Five small blades swing on the rim of this disc, which turns at 3,000 rpm under a robot mower among wet grass and the odd stone; each robot has two, so 6,000 a year. Heights are from the rim's underside: a hub with a 16 mm spigot bears on the disc from above at 13.5 mm, with three M5 screws at radius 16, and a centre screw hangs down to 5 mm. The blades, of about 3.2 g each with their centre at radius 109, pivot at radius 100 on M4 shoulder screws from below, and a guard plate lies above the disc at 18 mm, with four M4 screw heads at radius 31 that hang down to 15.8 mm.

Speed sets the load. Each blade pulls outward with 0.0032 × 0.109 × 314² = 34 N, and the rim's own hoop stress is only about 1.7 MPa. Glass-filled nylon carries that easily, is tough against stones and keeps the spinning mass low, so the disc stops sooner. At 6,000 a year it is moulded.

The disc is dished. Its middle lies 10 mm above the rim's underside, so the hub's screw heads stay at least 5 mm above it and do not drag in the grass. The top still clears the guard plate by 4.5 mm and its screw heads by 15.8 − 13.5 = 2.3 mm.

The wall is 3.2 to 3.5 mm from the hub to the rim, for even cooling. A lip round the edge, 6 mm high, stiffens the 224 mm rim. At each pivot a 10.5 mm boss takes a brass M4 insert in a 5 mm hole, since blades are changed often and threads in nylon would wear. The centre bore is 16.2 mm for the hub's spigot.

The part in OpenSCAD (millimetres):

```openscad
// Cutting disc.

$fn = 96;

CLEAR_5 = 5.5;  // clearance hole

// (radius, z, rounding) corners
DISC_SECTION = [
    [8.1, 10, 0], [30, 10, 6], [78, 0, 10], [112, 0, 0], [111.8, 6, 0],
    [109.3, 6, 0], [109, 3.2, 0], [78.5, 3.2, 8], [30.5, 13.5, 8], [8.2, 13.5, 0]
];
BLADE_R = 100;
BLADES = 5;
DISC_BOLT_R = 16;

ARC_STEPS = 12;
eps = 0.01;

function unit(v) = v / norm(v);
function xy(p) = [p[0], p[1]];

// The points of an arc of radius r at corner p, between the directions a and b
function arc(p, a, b, r) =
    let (
        half = acos(a * b) / 2,
        centre = p + unit(a + b) * r / sin(half),
        from = p + a * r / tan(half) - centre,
        start = atan2(from[1], from[0]),
        turn = (a[0] * b[1] - a[1] * b[0] < 0 ? 1 : -1) * (180 - 2 * half)
    )
    [for (k = [0 : ARC_STEPS])
        let (t = start + turn * k / ARC_STEPS)
        centre + r * [cos(t), sin(t)]];

// A closed outline through (u, v, radius) corners
function ring(corners) =
    let (n = len(corners))
    [for (k = [0 : n - 1])
        let (
            p = xy(corners[k]),
            r = corners[k][2],
            a = unit(xy(corners[(k + n - 1) % n]) - p),
            b = unit(xy(corners[(k + 1) % n]) - p)
        )
        each (r > 0 ? arc(p, a, b, r) : [p])];

// A cylinder up from z = 0; with draft it narrows on its way.
module rod(d, length, draft = 0) {
    cylinder(h = length, r1 = d / 2, r2 = d / 2 - length * tan(draft));
}

module at_blades() {
    for (k = [0 : BLADES - 1])
        rotate([0, 0, k * 360 / BLADES])
            translate([BLADE_R, 0, 0])
                children();
}

difference() {
    union() {
        rotate_extrude($fn = 360)
            polygon(ring(DISC_SECTION));
        at_blades()
            translate([0, 0, 1])
                rod(10.5, 9, 1.5);
    }

    at_blades()
        translate([0, 0, -eps])
            rod(5, 7.5 + eps);  // for a heat-set insert

    for (angle = [60, 180, 300])
        rotate([0, 0, angle])
            translate([DISC_BOLT_R, 0, -eps])
                rod(CLEAR_5, 20);
}
```
